A conveyor roller turns on two bearings with 11.27 mm hexagon bores, and its fixed axle sits in 11.5 mm hexagon holes in frame walls, 2.66 or 3.42 mm thick, whose inner faces are 482.6 mm apart. From mid-length, the bearings' inner races reach from 221.3 to 240.8 mm on each side and their balls run at 230.3 mm; against one race lies a spring, 16.5 mm outside, of 1.2 mm wire and 50 mm long as fitted, backed by a washer of 13 mm bore, 2.5 mm thick. A fitter must free the roller without unbolting the frame, by pressing one axle end in with a finger against the spring (8 N, rising by 0.64 N/mm); a 40 kg carton may rest on one roller, and 6,600 axles a year are wanted.

The axle has to carry 400 N and also work as a spring latch. It is 11.11 mm hexagon bar in S235, sawn to 540 mm, staked and oiled. The hexagon keeps it from turning in the frame.

Its ends stand at least 25 mm outside the walls, where a finger finds them. Pressed in by 29.2 mm, with 8 + 0.64 × 29.2 = 27 N, the end away from the spring lies 0.5 mm inside the frame and the roller comes free.

Three pairs of ears are pinched up from the bar, so no rings or pins are needed. Two pairs, 15 mm across, bear on the far race and on the spring's washer. The third, 12.8 mm across, meets the other race and ends the stroke. Its corners, 13.2 mm across, must be eased to pass the washer's 13 mm bore.

Each bearing's 200 N acts up to 12.7 mm from the wall's middle: 200 × 12.7 / 143 = 18 MPa.

The model, in OpenSCAD:

```openscad
// Roller axle. Ears bear on one bearing and on the spring's washer; a lower pair ends the stroke.

$fn = 96;

HALF = 241.3;  // 19 in between frames
AXLE = 11.112;
RACE_IN = 15;
RACE_OUT = 4.5;
END_PLAY = 0.5;
TUBE_LENGTH = 2 * (HALF - END_PLAY - RACE_OUT);
AXLE_LENGTH = 540;
STAKE = 3;  // ears pinched up from the axle
STAKE_RISE = 2;
STAKE_PLAY = 0.2;
SPRING_FITTED = 50;
WASHER = [13, 24, 2.5];  // bore, outside, thickness

function spring_seat() = TUBE_LENGTH / 2 - RACE_IN - SPRING_FITTED;

// Pressed in so far against its spring, an axle frees its far end.
function axle_stroke() = AXLE_LENGTH / 2 - HALF + END_PLAY;

module axle(flats, length) {
    cylinder(d = flats / cos(30), h = length, center = true, $fn = 6);
}

union() {
    axle(AXLE, AXLE_LENGTH);

    for (z = [RACE_IN - TUBE_LENGTH / 2 + STAKE / 2, spring_seat() - WASHER[2] - STAKE / 2])
        translate([0, 0, z])
            cube([STAKE, WASHER[0] + STAKE_RISE, STAKE], center = true);

    translate([0, 0, TUBE_LENGTH / 2 - RACE_IN - axle_stroke() - STAKE / 2])
        cube([STAKE, WASHER[0] - STAKE_PLAY, STAKE], center = true);
}
```
